A track's idler must give way when a stone gets in. This part passes the tension screw's push to a coil spring, and keeps that spring squeezed even with the track off.

Along its axis, from the spring's rear end:
- Spring: 40 outside, 20 bore, 81 N/mm, 102 long when free, 76 as fitted.
- At 76 lies the back of the idler's fork, 6 thick, with a 12.5 hole.
- Behind the spring, an M16 screw's tip pushes on this part.

The fork must be able to move 12 back against the spring, then meet a solid stop. The force is 2.1 kN at rest and 3.1 kN at the stop. A roller leaves 22 below the axis. Beyond the fork's back there are 27 to the floor of the idler wheel's middle groove, which is 30 wide (the rims beside it come within 7), when at rest, and the 12 of recoil comes out of that. Mud and water reach it. 120 a year.

One turned C45 piece can be spring seat, guide, stop and tie rod. The 42 mm head, 8 mm thick, covers the 40 mm spring and clears the roller below.

The guide is 19.5 mm in the spring's 20 mm bore. It ends 64 mm from the head's seat, so the fork meets its shoulder after 76 − 64 = 12 mm. From there a 12 mm stem passes the fork's hole.

An M10 end with a lock nut holds the spring at 76 mm; the stem's shoulder sets the nut's place, so nobody has to measure the preload. The weakest section is the 7.8 mm thread relief: 2,106 N / 47.8 mm² = 44 MPa, far below C45's yield.

The threaded end stands 12.5 mm beyond the fork. At full recoil that becomes 24.5 of the 27 mm, which leaves 2.5 mm to the wheel. A centre hole lets the tailstock hold it while turning. Zinc keeps rust off.

The nut alone can neither squeeze the spring nor let it out safely. With the spring free, the fork's front face lies 102 + 6 = 108 mm from the head's seat, but the thread ends at 94.5 mm. A nut that is simply undone therefore leaves the thread with 13.5 mm × 81 N/mm = 1.1 kN still in the spring, and the parts fly apart. The 2.5 mm at the wheel leave no room for a longer thread. So the nut goes on and comes off only while a press holds head and fork together, with the spring just under 76 mm. With the idler wheel out, the press pushes on the tips of the fork's arms, and a spanner reaches the nut between them. The program's heading carries this warning for the drawing, and the service manual must give it too.

CAD program (OpenSCAD, mm):

```openscad
// Recoil plunger. Holds the recoil spring preloaded against the fork's back; its shoulder stops the fork before the spring is solid.
//
// z = 0 is the head's rear face, 8 behind the spring's rear end; z points toward the fork.
//
// WARNING, for the drawing and the service manual: the nut goes on and comes off only while a press holds head and fork together,
// with the spring just under 76 long. A nut that is simply undone leaves the thread with 1.1 kN still in the spring.

$fn = 96;

FORK_T = 6;
SPRING_D = 40;
SPRING_BORE = 20;
SPRING_L = 76;
RECOIL = 12;
PLUNGER_HEAD = 8;
PLUNGER_STEM = 12;
PLUNGER_STUD = 12.5;
PLUNGER_RELIEF = 7.8;

PLUNGER_STOP = PLUNGER_HEAD + SPRING_L - RECOIL;
PLUNGER_NUT = PLUNGER_HEAD + SPRING_L + FORK_T;

head = SPRING_D / 2 + 1;
guide = SPRING_BORE / 2 - 0.25;
stem = PLUNGER_STEM / 2;
end = PLUNGER_NUT + PLUNGER_STUD;

module plunger() {
    rotate_extrude()
        polygon([
            [0, 0],
            [head - 0.5, 0], [head, 0.5],
            [head, PLUNGER_HEAD],
            [guide, PLUNGER_HEAD],
            [guide, PLUNGER_STOP],
            [stem, PLUNGER_STOP],
            [stem, PLUNGER_NUT],
            [PLUNGER_RELIEF / 2, PLUNGER_NUT],
            [PLUNGER_RELIEF / 2, PLUNGER_NUT + 2],
            // M10 end with a centre hole
            [5, PLUNGER_NUT + 2],
            [5, end - 1], [5 - 1, end],
            [2.3, end],
            [0, end - 4]
        ]);
}

plunger();
```
